One side of a hooked arm that holds a moving mirror over a spotlight; its inner face is 23.5 mm from the arm's middle plane. Given as distance from the pan axis / height above the base, it meets 7 mm spigots at 103 and 141.5 / 10.5; M3 screws at 110 / 26.5 and 184.5, and at 64 and 76 / 255; and two XLR sockets at 132.5 / 54.5 and 81.5, each needing a 22 mm hole and two screws on the diagonal of a 19.8 square. Buttons and a display must show from 99 to 114.5 / 40 to 97. The pan motor stands on the axis, face down at height 176 (pilot 22, M3 on a 31 square), half of it on this side. The column spans 93 to 150, a shield rests at height 265.5, and the glass swings through out to 85, up to height 212. A hand may push the head with 50 N. Yearly need: 1,500.

Everything except the motor's seat lies in one plane, so this is a flat laser-cut cheek with a single fold. Aluminium 5052 of 2 mm keeps the arm light and folds at a 2 mm inside radius.

The outline follows the glass. Between hook and column I cut an arch of nearly 36 mm radius, whose top is at 221, because the glass's edge passes there. The hook is 43 wide to carry the motor.

Its foot folds inward at height 174 to 176 and stops 0.4 short of the middle plane. It holds half of a 22.3 mm pilot hole and two of the motor's four screws.

A notch of 21.5 x 59.5 in the front edge shows the buttons and display. The socket holes are 22.2, which leaves 4.8 mm between them. The M3 holes in the flat side are countersunk so that the outside stays flush, and the spigot holes are 7.3. Two more round holes, 25.4 and 19, pierce the curved part.

The model, in CadQuery:

```python
"""Control cheek."""

import cadquery as cq

sheet = 2
seam = 0.4                                      # room at a folded edge for the brake's scatter and the powder coat
m3_clear = 3.4
countersink_d = 5.8                             # 90 degree seat for ISO 7046 M3 heads
foot_xs, foot_z = (103, 141.5), 10.5
foot_hole = 7.3
back_x, front_x, arm_w, arm_top = 150, 93, 51, 265.5
back_top, back_r = 196, 89
arch_z, arch_r, hook_w, hook_z = 185.5, 80, 43, 174
big_hole, big_hole_d = (90, 236.5), 25.4
small_hole, small_hole_d = (57, 242), 19
notch_x, notch_z = 114.5, (38.5, 98)
control_screws = [(110, 26.5), (110, 184.5)]
wing_screw_x = 70
seat_l = 24
seat_screw_pitch = 12
seat_screw_z = 255
xlr_x, xlr_zs, xlr_hole, xlr_screw_pitch, xlr_screw_hole = 132.5, (81.5, 54.5), 22.2, 19.8, 3.2
motor_pitch = 31
pilot_hole = 22.3
arm_in = arm_w / 2 - sheet
fold = hook_z + 2 * sheet
seat_screws = [(wing_screw_x + side * seat_screw_pitch / 2, seat_screw_z) for side in (-1, 1)]
xlr_screws = [(xlr_x + side * xlr_screw_pitch / 2, z + side * xlr_screw_pitch / 2) for z in xlr_zs for side in (-1, 1)]
motor_holes = [(side * motor_pitch / 2, -motor_pitch / 2) for side in (-1, 1)]


def cheek_side():
    """The hooked side of the arm, down to the fold of its foot."""
    crown = (arch_r - hook_w / 2, arm_top)
    shoulder = (wing_screw_x + seat_l / 2, arm_top)
    inner_r = (front_x - hook_w / 2) / 2
    return (
        cq.Workplane("XZ", origin=(0, -arm_in, 0))
        .moveTo(front_x, 0)
        .lineTo(back_x, 0)
        .lineTo(back_x, back_top)
        .radiusArc(shoulder, -back_r)
        .lineTo(*crown)
        .radiusArc((-hook_w / 2, arch_z), -arch_r)
        .lineTo(-hook_w / 2, fold)
        .lineTo(hook_w / 2, fold)
        .lineTo(hook_w / 2, arch_z)
        .threePointArc((hook_w / 2 + inner_r, arch_z + inner_r), (front_x, arch_z))
        .lineTo(front_x, notch_z[1])
        .lineTo(notch_x, notch_z[1])
        .lineTo(notch_x, notch_z[0])
        .lineTo(front_x, notch_z[0])
        .close()
        .pushPoints([big_hole]).circle(big_hole_d / 2)
        .pushPoints([small_hole]).circle(small_hole_d / 2)
        .pushPoints([(x, foot_z) for x in foot_xs]).circle(foot_hole / 2)
        .pushPoints([(xlr_x, z) for z in xlr_zs]).circle(xlr_hole / 2)
        .pushPoints(xlr_screws).circle(xlr_screw_hole / 2)
        .extrude(sheet)
    )


def cheek_foot():
    """Half of the pan motor's bracket, folded in from a cheek; the two halves close round the motor's pilot."""
    bend_y = -arm_in + sheet
    return (
        cq.Workplane("YZ")
        .moveTo(-arm_w / 2, fold)
        .radiusArc((bend_y, hook_z), -2 * sheet)
        .lineTo(-seam, hook_z)
        .lineTo(-seam, hook_z + sheet)
        .lineTo(bend_y, hook_z + sheet)
        .radiusArc((-arm_in, fold), sheet)
        .close()
        .extrude(hook_w / 2, both=True)
        .copyWorkplane(cq.Workplane("XY", origin=(0, 0, hook_z + sheet)))
        .pushPoints([(0, 0)]).hole(pilot_hole, sheet)
        .pushPoints(motor_holes).hole(m3_clear, sheet)
    )


cheek = (
    cheek_side()
    .copyWorkplane(cq.Workplane("XZ", origin=(0, -arm_w / 2, 0)))
    .pushPoints(control_screws + seat_screws)
    .cskHole(m3_clear, countersink_d, 90, sheet)
    .union(cheek_foot())
)

result = cheek
```
